We need the low-speed input shaft for a hand-cranked sausage stuffer, 3,000 a year. Distances run inward from the gear housing's outer face. Two 15 mm bushes fill 0 to 16 mm and 52.5 to 67.5 mm. Thrust washers of 15 mm bore run at 16 to 17.5 mm and 33.5 to 35 mm, and a brake spring sits beyond the second. Between the washers the shaft drives a 50-tooth gear: module 1.5, 20 degrees, profile shift -0.3, 14 mm wide from 18.5 mm, at 46.5 mm centres. Outside the face, the crank's 12 mm square socket covers 14 to 32 mm. The shaft is put in through a 22 mm hole before the outer bush. It carries 6.7 Nm in hard use and 17 Nm if forced, with 100 N of hand load 154 mm outside the face. It runs in grease.

Centres of 46.5 mm at module 1.5 make 62 teeth in all, so the pinion has 12. That few would be undercut without a profile shift of about 0.3, which is also what the gear's -0.3 calls for. The tips then come to 21.9 mm and just pass the 22 mm hole.

I cut pinion and shaft in one piece from 16MnCr5: turned, hobbed, square milled, case hardened and ground. A forced crank puts 17 Nm / 9 mm = 1.9 kN on the teeth, hence the hard case. The pinion fills the 16 mm between the washers, so its ends serve as their shoulders.

The journals are 14.96 mm, just under the 15.15 mm tooth roots, so the hob can run out over them. The square is 11.9 mm for a free fit in the socket, and 17 Nm twists it to 17,000 / (0.208 x 11.9³) = 48 MPa. A 2.5 mm chamfer on its end helps the user find the socket.

The model, in CadQuery:

```python
"""Slow shaft, along Z. The gear housing's outer face lies at z = 84, and the crank's end points to +Z."""

from math import acos, cos, pi, radians, sin, tan
import cadquery as cq

INSIDE = 84  # the gear housing's outer face
PRESSURE_ANGLE = 20
BACKLASH = 0.1
PINION_TEETH = 12
MODULE, SHIFT = 1.5, 0.3  # slow pinion and gear
SQUARE, SQUARE_Y, SHAFT_END, SHAFT_NOSE = 12, 98, 116, 2.5  # 12 mm square drive for the crank
BUSH_ID = 15
BUSH_L = 16
BUSH_Y = INSIDE - BUSH_L
INNER_BUSH_L = 15
SHAFT_D = BUSH_ID - 0.04
THRUST_T = 1.5
SLOW_PINION_W = 16
SLOW_PINION = (BUSH_Y - THRUST_T - SLOW_PINION_W, BUSH_Y - THRUST_T)
BRAKE_L = 16
BRAKE_Y = SLOW_PINION[0] - THRUST_T - BRAKE_L
THRUST_Y = (BRAKE_Y - THRUST_T, BRAKE_Y + BRAKE_L, SLOW_PINION[1])
INNER_BUSH_Y = THRUST_Y[0] - INNER_BUSH_L
SLOW_START = INNER_BUSH_Y + 1


def polar(r, angle):
    return r * cos(angle), r * sin(angle)


def spur_teeth(module, teeth, shift):
    """An involute outline with a tooth on +X."""
    pitch_r, alpha = module * teeth / 2, radians(PRESSURE_ANGLE)
    base_r, root_r, tip_r = pitch_r * cos(alpha), pitch_r + module * (shift - 1.25), pitch_r + module * (shift + 1)
    at_base = (module * (pi / 2 + 2 * shift * tan(alpha)) - BACKLASH) / (2 * pitch_r) + tan(alpha) - alpha
    radii = [base_r + (tip_r - base_r) * (k / 5) ** 1.5 for k in range(6)]
    flank = [(r, at_base - tan(a := acos(min(base_r / r, 1))) + a) for r in radii]
    outline = cq.Workplane("XY").moveTo(*polar(root_r, -at_base))
    for k in range(teeth):
        mid = 2 * pi * k / teeth
        outline = (
            outline.lineTo(*polar(base_r, mid - at_base))
            .spline([polar(r, mid - a) for r, a in flank[1:]], includeCurrent=True)
            .threePointArc(polar(tip_r, mid), polar(tip_r, mid + flank[-1][1]))
            .spline([polar(r, mid + a) for r, a in flank[-2::-1]], includeCurrent=True)
            .lineTo(*polar(root_r, mid + at_base))
            .threePointArc(polar(root_r, mid + pi / teeth), polar(root_r, mid + 2 * pi / teeth - at_base))
        )
    return outline.close()


start = SLOW_START
pinion = SLOW_PINION
module = MODULE
shift = SHIFT

shaft = (
    cq.Workplane("XY", origin=(0, 0, start))
    .circle(SHAFT_D / 2)
    .extrude(SHAFT_END - start)
    .faces("<Z").edges().chamfer(0.8)
    .faces(">Z").edges().chamfer(SHAFT_NOSE)
)
teeth = spur_teeth(module, PINION_TEETH, shift).extrude(pinion[1] - pinion[0])
shaft = shaft.union(teeth.translate((0, 0, pinion[0])))
around_square = (
    cq.Workplane("XY", origin=(0, 0, SQUARE_Y))
    .circle(SHAFT_D)
    .rect(SQUARE - 0.1, SQUARE - 0.1)
    .extrude(SHAFT_END - SQUARE_Y)
)

result = shaft.cut(around_square)
```
